- Turning fork that holds a robot's camera head by both sides. Datum: its underside on the turn axis, z up, x left, y rear.
- Below: a bearing's inner ring, to be touched only within Ø33.5; a Ø12 pilot 1.9 high and M3 screws at x ±10.5; fixed ring Ø131.6, with a roof from radius 19.8 to 62.8 up to z 1.4.
- Head: 74 wide, and on the right a Ø28 bush round the pivot stands 1.5 further out; about 125 g; tilt axis along x at z 91.1; its corners sweep a 57.2 radius.
- Left: micro servo, case 22.8 x 12.2 upright, centred 5.3 above the axis; ears against x 44, screws 19.2 above and 8.6 below it. Stall 0.18 N m.
- Right: Ø22 pivot, flange against x -44, screws 14 above and below.
- Side covers close the arms outside x ±44: radius 30.5 about x ±35, z 53.6 to 122.1; screws at x ±49, y 20, z 62.6 and 107.6.
- A 16 wide ribbon and a lead run down inside the arms and out below, through a 19 wide slot at radius 44 round the front of the ring's roof.
- Stay under z 150, as a scanner looks across above that.
- Quantity: one a year.

The fork has to be hollow, because cables run from both arms to the foot. I print it upright in PETG with 2 mm walls and leave the foot open, so the supports come out there.

The arms stand 79 mm apart, 2.5 mm clear of the head on each side and 1 mm clear of its bush on the right. The floor between them is at z 26. That leaves 91.1 - 26 - 57.2 = 7.9 mm under the head's corners at any tilt.

Each arm is only its inner wall, 4.5 mm thick, which carries the servo or the pivot. The covers complete it, so the wires can be reached with the head in place. Openings in the shoulders pass the cables down.

Thin shells would flex at the arms' feet and round the hub. Triangular braces tie each arm into its shoulder. A rib across the roof and one to the rear skirt tie in the hub, where two brass inserts take the screws. The skirt matches the ring below, and its hollow clears the ring's roof.

CAD program (FreeCAD, mm):

```python
"""Yoke. Here z counts from the floor under the robot; the underside, the brief's z 0, lies at z 169.4."""

import math
import FreeCAD as App
import Part
from FreeCAD import Vector

SIDES = (1, -1)  # left, right
WALL = 2
FIT = 0.25
LEAD_IN = 0.4
BOSS_L = 8.5
TAPPING_PILOT = 1.7
INSERT_DEPTH = 7
FAR = 200  # wider than the yoke
TURRET_R, PAN_SEAM, RUNNING_GAP, RING_TOP = 65.8, 168.8, 0.6, 170.8
YOKE_Z = PAN_SEAM + RUNNING_GAP
PAN_INNER = 33.5
COUPLER_SCREW_X = 10.5
PILOT_D = 12
PILOT_H = 2.4
GAP_HALF, GAP_FLOOR, GAP_R = 39.5, 195.4, 11
SCOOP_ROWS = [(0, 13, 13), (20, 12.5, 12.5), (40, 9.5, 11), (60, 5, 8), (80, 2, 4.5), (100, 0.2, 1)]  # turn round the corner, width, height
SHOULDER_Z, SHOULDER_R, SHOULDER_DRAW, CORNER_R = 223, 12, 26, 4.5
ARM_X, ARM_R, ARM_TOP, ARM_TOP_R, ARM_CORNER_R, PANEL_SEAM = 35, 30.5, 291.5, 10.5, 3.5, 44
PANEL_SCREW_X, PANEL_SCREW_Y, PANEL_SCREW_Z = 49, 20, (232, 277)
PIVOT_D = 22
PIVOT_SCREW_R = 14
SERVO_L = 22.8
SERVO_W = 12.2
SERVO_MID = -5.3
SERVO_HOLES = (-19.2, 8.6)
TILT_Z = 260.5
ORIGIN = Vector(0, 0, 0)
X, Y, Z = Vector(1, 0, 0), Vector(0, 1, 0), Vector(0, 0, 1)
LEFTWARD, DOWN = Vector(-1, 0, 0), Vector(0, 0, -1)

YOKE_JOINTS = [Vector(s * COUPLER_SCREW_X, 0, YOKE_Z) for s in SIDES]
PANEL_JOINTS = [Vector(PANEL_SCREW_X, PANEL_SCREW_Y, z) for z in PANEL_SCREW_Z]
PIVOT = Vector(-PANEL_SEAM, 0, TILT_Z)
PIVOT_JOINTS = [PIVOT + Z * (s * PIVOT_SCREW_R) for s in SIDES]
EAR_JOINTS = [Vector(PANEL_SEAM, 0, TILT_Z - x) for x in SERVO_HOLES]  # the servo's x points down


def block(x, y, z):
    """A box between limits."""
    return Part.makeBox(max(x) - min(x), max(y) - min(y), max(z) - min(z), Vector(min(x), min(y), min(z)))


def beyond(x):
    """All the room on the far side of an upright plane."""
    return block((x, FAR), (-FAR, FAR), (0, 2 * FAR))


def boss(points, d, start, end, way=Z):
    """A cylinder along way at each point."""
    return [Part.makeCylinder(d / 2, abs(end - start), p + way * min(start, end), way) for p in points]


def socket(points, d, depth, way):
    """A bore that goes in from each point, against way, with a chamfered mouth."""
    mouths = [Part.makeCone(d / 2, d / 2 + LEAD_IN, LEAD_IN, p - way * LEAD_IN, way) for p in points]
    return boss(points, d, -depth, 0, way) + mouths


def insert_holes(joints, way, d=3, depth=INSERT_DEPTH):
    return socket(joints, d + 1, depth, way)


def both(shape):
    """A shape and its copy, half a turn round the pan axis."""
    return [shape, shape.rotated(ORIGIN, Z, 180)]


def drum(radius, bottom, top, edge, x=0):
    """An upright cylinder with a rounded top edge."""
    body = Part.makeCylinder(radius, top - bottom, Vector(x, 0, bottom))
    return body.makeFillet(edge, [e for e in body.Edges if e.CenterOfMass.z > top - 0.01])


def servo_window(depth):
    """A window for the top of a servo's case, and pilots for the screws through its ears."""
    length, width, middle = SERVO_L + 2 * FIT, SERVO_W + 2 * FIT, TILT_Z - SERVO_MID
    window = block((PANEL_SEAM - depth, PANEL_SEAM), (-width / 2, width / 2), (middle - length / 2, middle + length / 2))
    return [window] + boss(EAR_JOINTS, TAPPING_PILOT, -depth, 0, X)


def shoulder(inset, bottom):
    """The left shoulder: a segment of the turret that rounds over toward the arm."""
    def section(turn):
        draw = SHOULDER_DRAW * (1 - math.cos(math.radians(turn)))
        z = SHOULDER_Z - SHOULDER_R + (SHOULDER_R - inset) * math.sin(math.radians(turn))
        radius, corner_r = TURRET_R - inset - draw, CORNER_R - inset
        x = GAP_HALF + inset + corner_r
        corner = Vector(x, math.sqrt((radius - corner_r) ** 2 - (x - draw) ** 2), z)
        out = (corner - Vector(draw, 0, z)).normalize()
        # the rounded corner's start on the flat wall, its middle and its end on the round wall
        a = corner - X * corner_r
        b = corner + (out - X).normalize() * corner_r
        c = corner + out * corner_r
        a2, b2, c2 = [Vector(p.x, -p.y, p.z) for p in (a, b, c)]
        return Part.Wire([
            Part.LineSegment(a2, a).toShape(),
            Part.Arc(a, b, c).toShape(),
            Part.Arc(c, Vector(draw + radius, 0, z), c2).toShape(),
            Part.Arc(c2, b2, a2).toShape(),
        ])

    top = Part.makeLoft([section(turn) for turn in (0, 15, 30, 45, 60, 75, 88)], True, False, False, 8)
    foot = Part.Face(section(0)).extrude(DOWN * (SHOULDER_Z - SHOULDER_R - bottom))
    return top.fuse(foot).removeSplitter()


def scoop():
    """The blend from the gap's floor into the left shoulder; it runs round the shoulder's corners and dies out."""
    x, sunk = GAP_HALF + CORNER_R, 0.15
    corner = Vector(x, math.sqrt((TURRET_R - CORNER_R) ** 2 - x ** 2), 0)

    def floor(point):
        over = max(0, point.Length - TURRET_R + GAP_R)
        return GAP_FLOOR - GAP_R + math.sqrt(GAP_R ** 2 - over ** 2)

    def section(turn, width, height):
        way = Vector(-math.cos(math.radians(turn)), math.sin(math.radians(turn)), 0)
        wall, foot = CORNER_R - sunk, CORNER_R + width
        low, root = floor(corner + way * foot) - 2 * sunk, floor(corner + way * CORNER_R)

        def at(out, z):
            return corner + way * out + Z * z

        curve = Part.BezierCurve()
        curve.setPoles([at(wall, root + height), at(wall, max(low, root)), at(foot, low)])
        curve.setWeight(2, math.sqrt(0.5))
        back = Part.makePolygon([
            at(foot, low),
            at(wall - 1, min(low, root) - 1.2),
            at(wall - 1, root + height),
            at(wall, root + height),
        ])
        return Part.Wire([curve.toShape()] + back.Edges)

    sections = [section(*row) for row in SCOOP_ROWS]
    bend = Part.makeLoft(sections, True, False, False, 8)
    straight = Part.Face(sections[0]).extrude(Vector(0, -corner.y, 0))
    half = bend.fuse(straight)
    return half.fuse(half.mirror(ORIGIN, Y)).removeSplitter()


def arm_skin():
    arm = drum(ARM_R, SHOULDER_Z - WALL / 2, ARM_TOP, ARM_TOP_R, ARM_X).common(beyond(GAP_HALF))
    edges = [e for e in arm.Edges if e.CenterOfMass.x < GAP_HALF + 0.01 and e.CenterOfMass.z > SHOULDER_Z]
    return arm.makeFillet(ARM_CORNER_R, edges)


# the arm's inner wall, which the side panel closes
plate = arm_skin().cut(beyond(PANEL_SEAM))
plate = plate.fuse(block((PANEL_SEAM, PANEL_SEAM + 2.5), (-25.9, -24), (SHOULDER_Z + 4, ARM_TOP - ARM_TOP_R)))  # tongue for the panel's front edge
for z in PANEL_SCREW_Z:
    plate = plate.fuse(block((PANEL_SEAM, PANEL_SCREW_X + 3.5), (PANEL_SCREW_Y - 6.5, PANEL_SCREW_Y), (z - 3.5, z + 3.5)))
plate = plate.cut(boss(PANEL_JOINTS, TAPPING_PILOT, -6.5, 0, Y))

hatch = boss([Vector(ARM_X, 0, 0)], 2 * (ARM_R - 4), SHOULDER_Z - 2 * WALL, SHOULDER_Z + 1)[0]
hatch = hatch.common(beyond(PANEL_SEAM))

# ties the hub to the skirt at the rear, where no cable runs
rib = block((-1.2, 1.2), (1 - PAN_INNER / 2, TURRET_R), (RING_TOP + RUNNING_GAP, GAP_FLOOR))
rib = rib.common(drum(TURRET_R - WALL / 2, YOKE_Z, GAP_FLOOR - WALL / 2, GAP_R - WALL / 2))

# carry the arm's foot into its shoulder
braces = []
wall, roof = GAP_HALF + WALL / 2, SHOULDER_Z - WALL / 2
for s in SIDES:
    y = s * (ARM_R - 4) - 1
    outline = Part.makePolygon([Vector(wall, y, roof), Vector(wall, y, roof - 18), Vector(wall + 15, y, roof), Vector(wall, y, roof)])
    braces += both(Part.Face(outline).extrude(Y * 2))

yoke = drum(TURRET_R, YOKE_Z, GAP_FLOOR, GAP_R)
for part in both(shoulder(0, YOKE_Z)) + both(scoop()):
    yoke = yoke.fuse(part)
yoke = yoke.cut(drum(TURRET_R - WALL, YOKE_Z, GAP_FLOOR - WALL, GAP_R - WALL))
for part in both(shoulder(WALL, YOKE_Z)):
    yoke = yoke.cut(part)
for part in braces:
    yoke = yoke.fuse(part)
for part in both(hatch):
    yoke = yoke.cut(part)
yoke = yoke.fuse(plate)
yoke = yoke.fuse(plate.mirror(ORIGIN, X))
yoke = yoke.fuse(boss([ORIGIN], PAN_INNER, YOKE_Z, YOKE_Z + BOSS_L + 1)[0])
yoke = yoke.fuse(block((-GAP_HALF - 1, GAP_HALF + 1), (-1.2, 1.2), (YOKE_Z + BOSS_L, GAP_FLOOR - 1)))
yoke = yoke.fuse(rib)
yoke = yoke.cut(socket([Vector(0, 0, YOKE_Z)], PILOT_D + 0.3, PILOT_H + 0.6, DOWN))
yoke = yoke.cut(insert_holes(YOKE_JOINTS, DOWN))
yoke = yoke.cut(servo_window(PANEL_SEAM - GAP_HALF))
yoke = yoke.cut(socket([PIVOT], PIVOT_D + 0.4, PANEL_SEAM - GAP_HALF, LEFTWARD))
yoke = yoke.cut(boss(PIVOT_JOINTS, TAPPING_PILOT, GAP_HALF - PANEL_SEAM, 0, LEFTWARD))

result = yoke.removeSplitter()
Part.show(result)
```
